Three fingers on an air gripper hold a ring by its outside while a robot loads a lathe. All three are alike.

Datum: the gripper's axis and the jaws' lower face, with the jaw closed on the part.
- Ring: aluminium, 120 mm outside, 104 bore, 26 high, perhaps with sharp edges. It must seat flat and square, at most 15 mm below the jaw face, and at least 6 mm of its lower end must stay free for the chuck.
- Jaw: 14 mm wide, from radius 12 to 38. M5 threads at radius 20 and 32, each with a counterbore for a centring sleeve 8 mm across and 5 long, of which half stands out.
- Force 190 N a jaw. The jaws open 4 mm from the part.
- Nothing beyond 110 mm from the axis.
- Chips and coolant; two shifts.
- 1,800 a year.

The ring needs a shelf to seat on and a face to grip, so the finger is an L. The shelf lies 12 mm below the jaw and the gripping face at 60 mm radius. The wall ends 18 mm below the shelf, which leaves 8 mm of the ring free. Its last 3 mm slope outward as a lead-in.

A sharp ring edge would ride on a rounded inner corner, so that corner is undercut with a 2.5 mm radius. This makes the weakest section, 5.75 mm thick over the undercut. With 190 N at the gripping face's lower end it sees 190 × 19.1 / (14 × 5.75² / 6) = 47 MPa in bending.

C45 bears that easily, and its gripping face can be hardened against chips. The finger is milled from flat bar, 14 mm wide like the jaw.

Two sleeve seats, 2.7 mm deep, fix its place, so the M5 screws only clamp. The outer end reaches 78 mm.

The model, in build123d:

```python
"""Finger."""

import math
from typing import NamedTuple
from build123d import *

PITCH = {3: 0.5, 4: 0.7, 5: 0.8, 6: 1, 8: 1.25, 10: 1.5, 12: 1.75, 16: 2}
TAP_DRILL = {3: 2.5, 4: 3.3, 5: 4.2, 6: 5, 8: 6.8, 10: 8.5, 12: 10.2, 16: 14}
CLEARANCE = {3: 3.4, 4: 4.5, 5: 5.5, 6: 6.6, 8: 9, 10: 11, 12: 13.5, 16: 18}
DRILL_POINT = 140
LEAD_IN = 0.5
DOWEL_SLOT = 7  # length of a slotted dowel hole; the finger has none
ZERO_PIN = 4  # reamed holes up to this diameter are drilled 0.1 under size, larger ones 0.2; the finger has none
FINE_PITCH = 1.5  # of fine threads; the finger has none
FINGER_WIDTH, FINGER_R, FINGER_SCREWS = 14, (14, 78), (20, 32)
FINGER_SLEEVE, FINGER_RELIEF = (5.3, 8, 5), 2.5  # centring sleeves: bore, outside, length; radius of the undercut
BLANK_D = 120


class Holes(NamedTuple):
    """Equal holes at spots of a plane that looks out of the metal. A seat has a flat floor, and a face takes off what stands above the plane."""

    kind: str
    plane: Plane
    spots: list
    d: float
    depth: float
    thread: float = 0
    lead_in: float = 0
    above: float = 0
    fine: bool = False

    def places(self, lift=0):
        return [self.plane.location * Pos(x, y, lift) for x, y in self.spots]

    def slot_ends(self):
        reach = (DOWEL_SLOT - self.d) / 2
        return [[tuple(v * (1 + side * reach / math.hypot(*spot)) for v in spot) for side in (-1, 1)] for spot in self.spots]

    def pitch(self):
        return FINE_PITCH if self.fine else PITCH[self.d]

    def drill(self):
        if self.kind == "tap":
            return self.d - FINE_PITCH if self.fine else TAP_DRILL[self.d]
        return self.d - (0.2 if self.d > ZERO_PIN else 0.1) * (self.kind == "ream")


CENTRE = [(0, 0)]


def drilled(plane, spots, d, depth):
    return Holes("drill", plane, spots, d, depth)


def seat(plane, d, depth, lead_in=LEAD_IN, spots=CENTRE):
    return Holes("seat", plane, spots, d, depth, lead_in=lead_in)


def outline(points, plane=Plane.XY):
    """A closed sketch through (u, v), or (u, v, radius) where the corner is rounded."""
    with BuildSketch(plane) as sketch:
        turn = sum(a[0] * b[1] - a[1] * b[0] for a, b in zip(points, [*points[1:], points[0]]))
        Polygon(*[p[:2] for p in (points if turn > 0 else points[::-1])], align=None)
        for u, v, radius in (p for p in points if len(p) == 3):
            fillet(sketch.vertices().sort_by_distance((u, v, 0))[0], radius)
    return sketch.sketch


def half_section(profile):
    return outline(profile, Plane.XZ)


def turned(profile):
    """A body of revolution about z through (r, z)."""
    with BuildPart() as part:
        revolve(half_section(profile), Axis.Z)
    return part.part


def hole_profile(holes):
    r, top = holes.d / 2, max(holes.above, 0.01)
    if holes.kind in ("seat", "face"):
        mouth = [(r + holes.lead_in + top, top), (r, -holes.lead_in)] if holes.lead_in else [(r, top)]
        return [(0, top), *mouth, (r, -holes.depth), (0, -holes.depth)]
    drill, under = holes.drill() / 2, {"tap": holes.thread, "ream": holes.depth - 1}.get(holes.kind, 0)
    step = [(r, top), (r, -under), (drill, -under)] if under else [(r, top)]
    return [(0, top), *step, (drill, -holes.depth), (0, -holes.depth - drill / math.tan(math.radians(DRILL_POINT / 2)))]


def slot_sketch(holes):
    with BuildSketch(holes.plane) as slots:
        for spot, (_, end) in zip(holes.spots, holes.slot_ends()):
            SlotCenterPoint(spot, end, holes.d)
    return slots.sketch


def cut(*features):
    """Takes these holes out of the part that is being built."""
    for holes in features:
        if holes.kind == "slot":
            extrude(slot_sketch(holes), -holes.depth, mode=Mode.SUBTRACT)
            continue
        tool = turned(hole_profile(holes))
        add([place * tool for place in holes.places()], mode=Mode.SUBTRACT)


FINGER_THICK, GRIP_R = 12, BLANK_D / 2
FINGER_OUTLINE = [
    (FINGER_R[0], 0), (GRIP_R - 6, 0), (GRIP_R - 6, -5, 2.5), (FINGER_R[1], -5), (FINGER_R[1], -FINGER_THICK), (GRIP_R + 9, -FINGER_THICK, 2.5), (GRIP_R + 9, -30), (GRIP_R + 2, -30), (GRIP_R, -27),
    (GRIP_R, -FINGER_THICK), (FINGER_R[0], -FINGER_THICK)]
FINGER_HOLES = drilled(Plane.XY, [(r, 0) for r in FINGER_SCREWS], CLEARANCE[5], FINGER_THICK + 1)
FINGER_SEATS = seat(Plane.XY, FINGER_SLEEVE[1], FINGER_SLEEVE[2] / 2 + 0.2, 0, FINGER_HOLES.spots)


def finger_outline(plane):
    """The corner between shelf and gripping face is undercut, so that a sharp-edged blank seats flat."""
    with BuildSketch(plane) as side:
        add(outline(FINGER_OUTLINE))
        with Locations((GRIP_R - FINGER_RELIEF / 2, -FINGER_THICK - FINGER_RELIEF / 2)):
            Circle(FINGER_RELIEF, mode=Mode.SUBTRACT)
    return side.sketch


with BuildPart() as finger:
    extrude(finger_outline(Plane.XZ), FINGER_WIDTH / 2, both=True)
    cut(FINGER_HOLES, FINGER_SEATS)

result = finger.part
```
